A pipe crawler's sealed drive core passes its torque down to each wheel through a short gear train. This is the first gear of that train, on the end of the core's axle.

- Axle: a hexagon 8 mm across flats and 7.8 mm long, behind a 9.96 mm round shoulder. Its end has an M4 thread for a 13 mm cap.
- Mate: an idler of module 1.25 with 16 teeth, its axis 20 mm below. Its 8 mm face starts level with the shoulder.
- The gear must turn at the idler's speed.
- Torque: 3.3 N m at the peak, if one wheel takes all of its side's drive; about 95 rpm, both ways.
- Room: a pocket of 13.5 mm radius, packed with grease.
- 600 a year.

Equal speed and a 20 mm centre distance at module 1.25 leave one answer: 16 teeth. The face is 8 mm, the same as the idler's. That also makes the gear 0.2 mm longer than the hexagon, so the cap clamps the gear against the shoulder and not the axle's end.

The peak puts 3.3 / 0.010 = 330 N on a tooth. With a form factor of 0.3, bending is 330 / (8 × 1.25 × 0.3) = 110 MPa. That is mild for 42CrMo4, which I harden for wear, since the gear reverses often and its grease is seldom changed.

It is turned, broached, hobbed and hardened. The hexagon bore is 8.1 mm across flats, so that the gear slides on by hand. Its corners still leave 3.8 mm to the tooth roots. The tips' ends are chamfered 0.3 mm. There is no hub, because the shoulder and the cap already locate both faces.

The model, in CadQuery:

```python
"""Input gear."""

import math
import cadquery as cq

HEX_PLAY = 0.1
MODULE = 1.25
INPUT_TEETH = 16
BACKLASH = 0.08  # of the module, on each gear
INPUT_TIPS = MODULE * (INPUT_TEETH + 2)
WIDTH = 8


def flank(module, teeth, backlash=BACKLASH):
    """(radius, half the tooth's angle) from root to tip of a 20 degree involute."""
    pitch, pressure = module * teeth / 2, math.radians(20)
    base, root, tip = pitch * math.cos(pressure), pitch - 1.25 * module, pitch + 1.05 * module
    involute = lambda angle: math.tan(angle) - angle
    half = (math.pi / 2 - backlash) / teeth + involute(pressure)
    start = max(base, root + 0.1 * module)
    radii = (root, *(start + (tip - start) * k for k in (0, 0.45, 1)))
    return [(r, half - involute(math.acos(min(base / r, 1)))) for r in radii]


def spur(module, teeth, z, backlash=BACKLASH):
    """The outline of a spur gear, with a tooth on +x."""
    rows = flank(module, teeth, backlash)

    def side(k, way):
        angles = [(r, 2 * math.pi * k / teeth + way * a) for r, a in rows]
        return [(r * math.cos(a), r * math.sin(a)) for r, a in angles]

    outline = cq.Workplane("XY", origin=(0, 0, z))
    for k in range(teeth):
        rise, fall = side(k, -1), side(k, 1)
        outline = outline.lineTo(*rise[0]) if k else outline.moveTo(*rise[0])
        outline = (
            outline.lineTo(*rise[1])
            .threePointArc(rise[2], rise[3])
            .lineTo(*fall[3])
            .threePointArc(fall[2], fall[1])
            .lineTo(*fall[0])
        )
    return outline.close()


flats = 8

blank = cq.Workplane("XY").circle(INPUT_TIPS / 2).extrude(WIDTH).edges("%CIRCLE").chamfer(0.3)
hexagon = (
    cq.Workplane("XY", origin=(0, 0, -1))
    .polygon(6, (flats + HEX_PLAY) / math.cos(math.pi / 6))
    .extrude(WIDTH + 2)
)

gear = blank.intersect(spur(MODULE, INPUT_TEETH, -1).extrude(WIDTH + 2)).cut(hexagon)

result = gear
```
